A landing leg hangs under an octagonal tube from two hangers. The hanger below the tube exists; please design the piece that closes over the top.

Take the tube's axis as datum. The tube is 30 mm wide, 48 mm high and has 9 mm bevels, with a thin wall that must not be crushed. Structural epoxy fills a 0.1 mm gap round it. The hanger's flat top faces lie level with the axis and reach 24 mm to either side. Each has an M4 thread 19.5 mm out and 11 mm deep, for 12.9 screws tightened to 4.5 kN. The hanger is 10 mm thick along the tube.

In a landing with some sideways drift the leg pulls the hanger down with 5.7 kN. That is 240 pieces a year.

The cap shuts metal to metal on the hanger. The screws' 4.5 kN then passes through the joint faces and not through the thin tube, which is held by the glue in its 0.1 mm gap.

The pull of 5.7 kN is 2.85 kN a screw, below the preload, so the faces stay closed. The bond on the tube's sides takes part of the load straight into the cap's legs.

It is 48 mm wide and 10 mm thick, to match the hanger. Steps 25 mm above the axis seat the screw heads, and between them a crown rises to 30 mm, leaving 5.9 mm over the tube. With 35 mm screws the steps give 10 mm of thread in the hanger.

I profile it from 7075-T6 plate, seat and outline together, then step it and drill the 4.5 mm holes on edge.

The part in build123d (millimetres):

```python
"""Hanger cap. It shuts face to face on the hanger, so that its bolts' preload passes through metal and not through the tube, which is bonded in."""

import math
from build123d import *

CLEAR = {2: 2.4, 3: 3.4, 4: 4.5, 5: 5.5, 6: 6.6}
GLUE = 0.1
TUBE_W, TUBE_H, TUBE_BEVEL, TUBE_CORNER = 30, 48, 9, 3.5
HANGER_W, HANGER_T, HANGER_CROWN = 48, 10, 30
HANGER_BOLT_Y = 19.5
HANGER_STEP_Y = 15.5
HANGER_STEP_Z = 25


def octagon(grow=0.0):
    """The section of the boom tube, grown all round."""
    with BuildSketch() as s:
        Rectangle(TUBE_W + 2 * grow, TUBE_H + 2 * grow)
        chamfer(s.vertices(), TUBE_BEVEL + grow * (2 - math.sqrt(2)))
        fillet(s.vertices(), TUBE_CORNER + min(grow, GLUE) if grow >= 0 else max(TUBE_CORNER + grow, 2))
    return s.sketch


with BuildPart() as p:
    with BuildSketch(Plane.YZ):
        Rectangle(HANGER_W, HANGER_STEP_Z, align=(Align.CENTER, Align.MIN))
        Rectangle(2 * HANGER_STEP_Y, HANGER_CROWN, align=(Align.CENTER, Align.MIN))
        add(octagon(GLUE), mode=Mode.SUBTRACT)
    extrude(amount=HANGER_T / 2, both=True)
    with Locations((0, HANGER_BOLT_Y, 0), (0, -HANGER_BOLT_Y, 0)):
        Hole(CLEAR[4] / 2)

result = p.part
```
